When a wheelchair's seat is lowered, its hanging leg rest meets the ASA-covered lifting arm and has to be pushed forward out of the way. This part sits on the back of the leg rest and slides up the arm's cover. Distances count down from the leg rest's hinge: its 2 mm aluminium plate reaches from 24 to 181 mm and has holes of 3.4 mm at 95 and 168 mm, for 2.9 mm tapping screws 9.5 mm long put in from the front. Tubes beside the plate stand 18 mm out behind it, and the part should not stand out further. With the rider's legs on the rest, each of the two contacts carries about 70 N. Grit and rain get there. Yearly need: 4,000.

Acetal slides on ASA without grease and wears slowly, so a moulded runner of it protects the painted plate and the cover alike.

It is 10 mm wide, 10 mm high and 145 mm long, well inside the 18 mm. It starts 45 mm below the hinge and ends at 190 mm, 9 mm past the plate, so that the plate's edge never reaches the cover first. That lower end is rounded by 10 mm, to ride up instead of catching. Toward the hinge the height falls to 3.5 mm.

A solid bar would sink and warp as it cools, so it is hollow from the plate's side, with 2 mm walls. At the two screws the hollow is filled by bosses with 2.3 mm holes. The screws bite 7.5 mm deep there, and the holes stop 1.8 mm short of the sliding face.

CAD program (CadQuery, mm):

```python
"""Skid."""

import math
import cadquery as cq

SKID = (10, 10, -190, -45)
SKID_SCREWS = (-168, -95)


def boss(d, z0, z1, at=(0, 0), draft=0.0):
    """A round of diameter d at z0, narrowing by the draft toward z1."""
    h = abs(z1 - z0)
    return cq.Solid.makeCone(
        d / 2,
        d / 2 - h * math.tan(math.radians(draft)),
        h,
        cq.Vector(*at, z0),
        cq.Vector(0, 0, z1 - z0),
    )


def skid_body(wall=0.0):
    """z runs rearward from the leg plate, y up to the hinge."""
    w, h, low, high = SKID
    side = (
        cq.Workplane("YZ", origin=(-w, 0, 0))
        .polyline([(low, -h), (low, h), (high - 40, h), (high, 3.5), (high, -h)])
        .close()
    )
    if wall:
        side = side.offset2D(-wall)
    side = (
        side.extrude(2 * w)
        .edges(cq.selectors.NearestToPointSelector((0, low + wall, h - wall)))
        .fillet(h - wall)
        .edges(cq.selectors.NearestToPointSelector((0, high - 40, h - wall)))
        .fillet(60 - wall)
    )
    return (
        cq.Workplane("XY", origin=(0, (low + high) / 2, 0))
        .rect(w - 2 * wall, high - low + 2 - 2 * wall)
        .extrude(h + 1, taper=1)
        .intersect(side)
    )


hollow = skid_body(2)
for y in SKID_SCREWS:
    hollow = hollow.cut(cq.Workplane(obj=boss(6.5, SKID[1], -1, (0, y), 1)))

skid = skid_body().cut(hollow)
for y in SKID_SCREWS:
    skid = skid.cut(cq.Workplane(obj=boss(2.3, 0, SKID[1] - 1.8, (0, y), 0.5)))

result = skid
```
